The upper and lower skins of a wing's centre section meet edge to edge at the leading edge. Both are polycarbonate, 1.5 mm thick. This part joins them from inside.

- Section 2,430 mm long, the same shape throughout.
- Inner face of the skins, as distance behind the leading edge and height from it, in mm: (12.0, +17.9), (4.0, +8.7), (1.5, 0), (4.7, -6.2), (10.6, -10.6). The seam is at height 0.
- Ten ribs cross behind it, and can be notched to suit.
- The seam must stay shut and smooth in rain and from -10 to 45 °C, on a wing flown at up to 45 m/s.
- It is bonded, and goes onto the ribs before the skins.
- 20 a year.

A butt seam between 1.5 mm edges has almost no area to bond. A strip behind it turns the seam into two laps, about 20 mm on the upper skin and 16 mm on the lower.

I make it of polycarbonate too, so strip and skins grow by the same amount and the bond isn't sheared along 2.4 m. Vacuum forming gives the tight curve of the nose in one piece, on a tool that 20 a year can pay for.

The strip is 1.3 mm thick, a little less than the skins, and stands 0.1 mm off them for adhesive. In section it is a shallow hook, about 28 mm high and 10 mm deep. It is open to the rear, so it slides onto the notched ribs from the front. At 2,428 mm it ends 1 mm short of the section at each end.

CAD program (CadQuery, mm):

```python
"""Centre nose strip. x runs forward, y along the span and z up. The leading edge lies at x = 300, z = 781, and the wing section runs from y = 0 to 2430."""

import math
import cadquery as cq

X = cq.Vector(1, 0, 0)
GLUE = 0.1
WING_LE, CHORD, WING_Z, WING_NOSE_Z, WING_TE_Z, NOSE_RUN = 300, 635, 750, 781, 752, 130
SKIN = 1.5
JOINT_Y = 1215
NOSE_STRIP_T = 1.3  # both skins lap it at the leading edge


def sin(degrees):
    return math.sin(math.radians(degrees))


def cos(degrees):
    return math.cos(math.radians(degrees))


def steps(a, b, count):
    return [a + (b - a) * k / count for k in range(count + 1)]


def naca(s):
    """Half the thickness at s of the chord, for a thickness of 1."""
    return 5 * (0.2969 * s ** 0.5 - 0.126 * s - 0.3516 * s ** 2 + 0.2843 * s ** 3 - 0.1015 * s ** 4)


def wing_top(t):
    s = t * t
    camber = 0.04 * (1 - ((s - 0.4) / (0.4 if s < 0.4 else 0.6)) ** 2)
    return cq.Vector(WING_LE - s * CHORD, WING_NOSE_Z + (WING_TE_Z - WING_NOSE_Z) * s + CHORD * (camber + 0.15 * naca(s)))


def wing_chin(t):
    return cq.Vector(WING_LE - NOSE_RUN * (1 - cos(90 * t)), WING_NOSE_Z - (WING_NOSE_Z - WING_Z) * sin(90 * t))


def beside(curve, t, distance):
    """The point that lies this far to the left of a flat curve."""
    if t == 0:
        return curve(0) - X * abs(distance)
    way = (curve(t + 1e-4) - curve(t - 1e-4)).normalized()
    return curve(t) + cq.Vector(-way.y, way.x) * distance


def arcs(sketch, points):
    """A row of arcs from the first point on, each through three of the points."""
    for k in range(1, len(points) - 1, 2):
        sketch = sketch.threePointArc(points[k], points[k + 1])
    return sketch


def wing_lines(inset):
    """Points of the upper and of the lower side, from the nose aft."""
    return [beside(wing_top, t, inset) for t in steps(0, 0.92, 56)], [beside(wing_chin, t, -inset) for t in steps(0, 1, 20)]


def nose_line(inset):
    """Points round the leading edge of the wing, from above to below."""
    top, chin = wing_lines(inset)
    return top[8::-1] + chin[1:7]


def nose_strip(length):
    outer, inner = (nose_line(SKIN + GLUE + t) for t in (0, NOSE_STRIP_T))
    strip = arcs(spanwise(length - 1).moveTo(outer[0].x, outer[0].y), outer)
    strip = arcs(strip.lineTo(inner[-1].x, inner[-1].y), inner[::-1])
    strip = strip.close().extrude(length - 2)
    front = (
        spanwise(length - 1)
        .moveTo(max(outer[0].x, outer[-1].x), inner[-1].y)
        .rect(50, inner[0].y - inner[-1].y, centered=False)
        .extrude(length - 2)
    )
    return strip.intersect(front)


def spanwise(y=0):
    """The plane of a wing section at y; it extrudes toward -y."""
    return cq.Workplane("XZ", origin=(0, y, 0))


result = nose_strip(2 * JOINT_Y)
```
